At the bottom of a drone's oiling lance, a plug has to carry the nozzle below and a check valve above. Measure from the tube's lower end.

The tube is laminate, 18 mm outside, 16 mm inside, and may be drilled through one side. The nozzle has an M5 stud reaching 8.6 mm into your part; the first 1.5 mm of it is a 4 mm neck with an O-ring of 4 × 1 mm, which needs a 5.6 mm seat. The check valve has 4 mm of M5 thread and stands inside the tube.

Oil passes at 6 bar. The tip may drag over rails with 12 N sideways. For cleaning, the plug must come out with valve and hose still on it, using one common key. Quantity: 20 a year.

Length is what this part has to find: two threads and a cross screw in line, without meeting. From below comes M5, 10 mm deep, with the 5.6 × 1.5 mm O-ring seat at its mouth; its drilling is 13.7 mm deep from the flange's lower face, so it ends 9.7 mm above the tube's end. From above comes M5, 6 mm deep, taking 9.7 mm with its drill point. One M3 screw sits between them, 13 mm above the tube's end. That makes a 26 mm spigot and a 4 mm flange.

It is turned from 6061. The spigot is 15.8 mm, for a slip fit in the tube, so undoing the one screw frees everything. The screw's hole stops 0.75 mm short of the 2 mm oil bore.

The flange matches the tube's 18 mm and covers its cut end. Its lower edge has a 1 mm chamfer, so that it rides over a rail's edge more easily.

CAD program (CadQuery, mm):

```python
"""Tip plug. One screw holds it in the lance; it comes out with the check valve and the hose's end.

z = 0 is the flange's lower face, and z runs up the lance; the tube's lower end is at z = 4.
"""

import cadquery as cq

PITCH = {2: 0.4, 3: 0.5, 4: 0.7, 5: 0.8, 6: 1, 10: 1, 12: 1}
LEAD_IN = 0.5
LOWER_D = 18
LANCE_WALL = 1
NOZZLE_BORE = 2
SEAL_GROOVE = 5.6
SEAL_W = 1.5
TIP_FLANGE, TIP_SPIGOT, TIP_PLAY, TIP_THREAD, PORT_THREAD = 4, 26, 0.2, 10, 6
TIP_SCREW_Z, TIP_SCREW_THREAD, TIP_SCREW_DRILLED = 17, 4.6, 5.4


def half_section(points):
    """The half section of a round piece, from its (radius, z) corners."""
    return cq.Workplane("XZ").polyline(points).close()


def tapped(size, depth, drilled=None):
    """The room of a tapped hole that goes down from the origin."""
    core = (size - PITCH[size]) / 2
    drilled = drilled or depth + 3 * PITCH[size]
    return half_section(
        [(0, 0), (size / 2, 0), (size / 2, -depth), (core, -depth), (core, -drilled), (0, -drilled - 0.6 * core)]
    ).revolve(360, (0, 0, 0), (0, 1, 0))


TIP_R, TIP_L = (LOWER_D - 2 * LANCE_WALL - TIP_PLAY) / 2, TIP_FLANGE + TIP_SPIGOT
TIP_OUTSIDE = [(LOWER_D / 2 - 1, 0), (LOWER_D / 2, 1), (LOWER_D / 2, TIP_FLANGE), (TIP_R, TIP_FLANGE), (TIP_R, TIP_L - LEAD_IN), (TIP_R - LEAD_IN, TIP_L)]
SEAL_LEAD_IN = 0.25

plug = (
    half_section([(NOZZLE_BORE / 2, 0), *TIP_OUTSIDE, (NOZZLE_BORE / 2, TIP_L)])
    .revolve(360, (0, 0, 0), (0, 1, 0))
    .cut(tapped(5, PORT_THREAD).translate((0, 0, TIP_L)))
    .cut(tapped(5, TIP_THREAD).rotate((0, 0, 0), (1, 0, 0), 180))
    .faces("<Z")
    .workplane(origin=(0, 0, 0))
    .cskHole(SEAL_GROOVE, SEAL_GROOVE + 2 * SEAL_LEAD_IN, 90, depth=SEAL_W)
    .cut(
        tapped(3, TIP_SCREW_THREAD, TIP_SCREW_DRILLED)
        .rotate((0, 0, 0), (1, 0, 0), -90)
        .translate((0, TIP_R, TIP_SCREW_Z))
    )
)

result = plug
```
